A 24 kg vacuum pump stands on a machine on four rubber mounts. This part joins them to the foot of the pump's motor. Datum: machine face z = 0, centre of the mounts x = y = 0.

- Mounts at x ±101, y ±62.5 mm. Each is moulded in one piece on a threaded steel sleeve, with 17 mm heads above and below an 11 mm neck that spans z = 1.5 to 15.
- The motor foot, on a thin sheet-metal floor, rests at z = 27. Four M8 screws enter it from below at x = −8 and 82, y ±25. Their heads and washers are 8.8 mm high.
- Load: 240 N of weight, with the pump end overhanging the foot, and 3.7 N·m of motor torque. The pump is also lifted by this part.
- Room in plan: x −130 to 160, y ±96.
- Dry indoor air, 5 to 40 °C.
- 4,000 a year.

The mounts and the motor foot need two levels, and both can run the full length. One extruded section in 6063-T6 gives them: side flanges 13.5 mm thick and 155 mm across, and a 98 mm riser with its top at 27 mm. It is sawn to 242 mm, milled and powder coated.

The riser is hollow, with 6 mm walls. The M8 heads hang inside it and end 12 mm above the machine.

The mounts' heads would have to be forced through a neck-sized hole, so the four slots are open at the sides and the mounts slide in. At 10.5 mm the slots are 0.5 mm narrower than the necks, and the rubber grips.

Over the middle 172 mm the underside is milled 1 mm higher. The base then bears only at its ends, where the mounts are, and the middle stays clear of the machine when the rubber is squeezed.

The part in CadQuery (millimetres):

```python
"""Base."""

import cadquery as cq

SIDES = (-1, 1)
BASE_X, BASE_L, BASE_W, RISER_W, BASE_WALL = 148, 242, 155, 98, 6  # hollow underside
SOLE_Z, FOOT_Z, DECK_Z, RELIEF_L, RELIEF_H = 1.5, 15, 27, 172, 1
MOUNT_L = 202
MOUNT_W = 125
MOUNT_NECK = 10.5
MOUNTS = [(i * MOUNT_L / 2, j * MOUNT_W / 2) for i in SIDES for j in SIDES]
MOTOR_PAD_X, MOTOR_PAD_L, MOTOR_PAD_W = 185, 90, 50
BASE_SCREWS = [(MOTOR_PAD_X - BASE_X + i * MOTOR_PAD_L / 2, j * MOTOR_PAD_W / 2) for i in SIDES for j in SIDES]


def base_section():
    """The extrusion's outline, as (y, z)."""
    inner, under = RISER_W / 2 - BASE_WALL, DECK_Z - BASE_WALL
    half = [(inner - 2, under), (inner, under - 2), (inner, SOLE_Z), (BASE_W / 2, SOLE_Z), (BASE_W / 2, FOOT_Z - 0.8), (BASE_W / 2 - 0.8, FOOT_Z),
            (RISER_W / 2 + 1, FOOT_Z), (RISER_W / 2, FOOT_Z + 1), (RISER_W / 2, DECK_Z - 0.8), (RISER_W / 2 - 0.8, DECK_Z)]
    return half + [(-y, z) for y, z in reversed(half)]


relief = cq.Workplane("XY").box(RELIEF_L, BASE_W, SOLE_Z + RELIEF_H, centered=(True, True, False))
slots = (
    cq.Workplane("XY")
    .pushPoints([(x, 1.5 * y) for x, y in MOUNTS])
    .slot2D(MOUNT_W / 2 + MOUNT_NECK, MOUNT_NECK, 90)
    .extrude(FOOT_Z)
)

base = (
    cq.Workplane("YZ")
    .polyline(base_section())
    .close()
    .extrude(BASE_L / 2, both=True)
    .cut(relief)
    .cut(slots)
    .copyWorkplane(cq.Workplane("XY", origin=(0, 0, DECK_Z)))
    .pushPoints(BASE_SCREWS)
    .hole(2 * 4.5)
)

result = base
```
